Where a crossbar meets a leg of a spraying drone's landing gear, a two-piece clamp joins them, and this is the half that receives the screws. Measured from the leg's axis, the leg is a 25.4 mm tube, the 19.05 mm bar starts 18 mm away and runs off about 6° from square, a little more or less between front and rear legs, and both axes lie in the plane where the halves meet. A hard landing tries to spread the legs and pulls the bar with about 135 N; mud and chemicals reach the joint, neither tube may be drilled, and 120,000 of these halves are needed a year.

With no holes allowed in the tubes, the clamp must hold by grip. At a friction of 0.2, and with both halves rubbing, 135 N of pull needs about 340 N of squeeze, which four 3.5 mm tapping screws give easily.

The half shell is 3 mm thick, runs 72 mm along the leg and reaches 62 mm along the bar. A flat web fills the corner between them and carries the screws close to both tubes. Each half stops 0.3 mm short of the middle plane, so the screws close on the tubes and not on plastic.

The angle is set at 6.15°, between the front and rear legs, so one mould serves all four corners. The bar's seat is tight for only 12 mm and opens toward both ends, which takes up the small difference in angle.

Glass-filled nylon won't corrode against the aluminium. Bosses 8 mm across are cored for the screws.

The model, in CadQuery:

```python
"""Tee boss half."""

import cadquery as cq

DRAFT = 1
SLIT = 0.6  # between the halves of a clamp

LEG_D = 25.4
BAR_D = 19.05
TEE_WALL = 3
TEE_REACH = 62
TEE_LEAN = 6.15  # between the lean of the front legs and that of the rear ones
TEE_GRIP = 42
TEE_SCREWS = [(21, 28), (21, -26), (TEE_GRIP, 14.5), (TEE_GRIP, -14.5)]
BOSS_H = 10.6


def leg(d, reach):
    """A cylinder along the leaning leg, reaching both ways from the origin."""
    return cq.Workplane("XZ").circle(d / 2).extrude(reach, both=True).rotate((0, 0, 0), (0, 0, 1), -TEE_LEAN)


flange = (
    cq.Sketch()
    .polygon(
        [
            (4, -32),
            (25, -32),
            (44, -20),
            (TEE_REACH, -20),
            (TEE_REACH, 20),
            (44, 20),
            (25, 33),
            (8, 33),
            (4, -32),
        ]
    )
    .vertices(cq.selectors.BoxSelector((20, -40, -1), (50, 40, 1)))
    .fillet(4)
    .reset()
    .vertices(">X")
    .fillet(2)
    .reset()
)

bar = cq.Workplane("YZ").circle(BAR_D / 2 + TEE_WALL).extrude(TEE_REACH)
pad = cq.Workplane("XY").placeSketch(flange).extrude(-TEE_WALL, taper=DRAFT)
posts = cq.Workplane("XY").pushPoints(TEE_SCREWS).circle(4).extrude(-BOSS_H, taper=DRAFT)
screw_holes = (
    cq.Workplane("XY", origin=(0, 0, -BOSS_H))
    .pushPoints(TEE_SCREWS)
    .circle(2.9 / 2)
    .extrude(BOSS_H, taper=0.6)
)

# The bar's seat, tightest at the grip
r = BAR_D / 2
bar_seat = (
    cq.Workplane("XY")
    .polyline(
        [
            (0, 0),
            (0, r + 0.4),
            (TEE_GRIP - 6, r),
            (TEE_GRIP + 6, r),
            (TEE_REACH + 1, r + 0.3),
            (TEE_REACH + 1, 0),
        ]
    )
    .close()
    .revolve(360, (0, 0, 0), (1, 0, 0))
)

lower_half = cq.Workplane("XY", origin=(0, 0, -SLIT / 2)).rect(200, 200).extrude(-50)

result = (
    leg(LEG_D + 2 * TEE_WALL, 36)
    .union(bar)
    .union(pad)
    .union(posts)
    .cut(screw_holes)
    .cut(leg(LEG_D, 40))
    .cut(bar_seat)
    .intersect(lower_half)
)
```
